Three push switches with lamps sit on a circuit board under the lid of a therapy unit. The user, often with one good hand, presses them through the lid.

With heights from the board's top face:
- switches in a row at 17 mm pitch, their tops 5 mm up;
- lid underside 5.7 mm up, its outer surface 8.4 mm up;
- lid holes 9.5, 11.5 and 9.5 mm across, in line with the switches;
- screw posts under the lid, placed from the middle switch: two 6.2 mm across, 26.5 mm along the row each way and 3 mm to one side; two 4.7 mm across, 9.5 mm to the other side, 17.5 mm along the row one way and 12 mm the other;
- the lamps on the board must show through;
- the keys mustn't rattle, fall out or rest on the switches;
- the board is screwed to the lid from below, and whatever fills the gap goes in with it;
- 30,000 a year.

I join all three keys with one mat, so there is a single piece to place and nothing to fall out. Silicone suits it: the mat is its own spring, and a smoked, translucent grade lets the lamps through.

The mat is 13.5 x 46 mm and 1 mm thick, and lies against the lid's underside. The screw posts at its ends set its length: they begin 26.5 - 3.1 = 23.4 mm from the middle switch. The mat reaches 23 mm, which clears both posts by 0.4 mm and still leaves 1.25 mm of mat beyond the end holes. With 2 mm there, as at those holes' sides, it would be 47.5 mm long, and each end would run 0.35 mm into a post and couldn't lie flat. Four posts, 4.7 mm high, stand on the board between the switches and hold it there. The keys are 9, 11 and 9 mm across, with 0.25 mm of gap in their holes, and stand 0.4 mm proud of the lid, so a finger finds them. The middle one is larger.

The mat's underside lies 0.3 mm lower than the switch tops, so each key has a shallow recess that leaves 0.25 mm over its switch. It is pressed in a shut mould that parts at the mat.

CAD program (CadQuery, mm):

```python
"""Keypad. Three lit keys on one mat, which stands on the board.

z = 0 is the table under the unit; the board's top face is at z = 37.6, and the middle switch at x = -38, y = 0."""

import cadquery as cq

DRAFT = 1
UNIT_WALL = 2.2
UNIT_TOP = 46
FACE_T = 0.5
KEY_X = -38
KEY_PITCH = 17
KEY_DS = (9, 11, 9)
KEYS = [(KEY_X, KEY_PITCH * (k - 1)) for k in range(3)]
KEYPAD_W, KEYPAD_L, KEYPAD_T = 13.5, 46, 1  # its ends stay 0.4 clear of the lid's screw posts
BOARD_Z = 36
BOARD_T = 1.6
SWITCH_H = 5
LID_Z = UNIT_TOP - FACE_T - UNIT_WALL
BOARD_TOP = BOARD_Z + BOARD_T

keypad = (
    cq.Workplane("XY", origin=(KEY_X, 0, LID_Z - KEYPAD_T))
    .box(KEYPAD_W, KEYPAD_L, KEYPAD_T, centered=(True, True, False))
    .edges("|Z")
    .fillet(4)
)
legs = (
    cq.Workplane("XY", origin=(KEY_X, 0, LID_Z - KEYPAD_T))
    .workplane(invert=True)
    .rarray(KEYPAD_W - 2 * 1.6, KEY_PITCH, 2, 2)
    .circle(1.4)
    .extrude(LID_Z - KEYPAD_T - BOARD_TOP, taper=DRAFT)
)
keypad = keypad.union(legs)
for (x, y), d in zip(KEYS, KEY_DS):
    key = cq.Workplane("XY", origin=(x, y, LID_Z)).circle(d / 2).extrude(UNIT_TOP + 0.4 - LID_Z)
    # recess over the switch
    recess = cq.Solid.makeCone(2.8, 2.6, 1, pnt=cq.Vector(x, y, BOARD_TOP + SWITCH_H + 0.25 - 1))
    keypad = keypad.union(key).cut(cq.Workplane(obj=recess))
keypad = keypad.faces(">Z").edges().fillet(0.5)

result = keypad
```
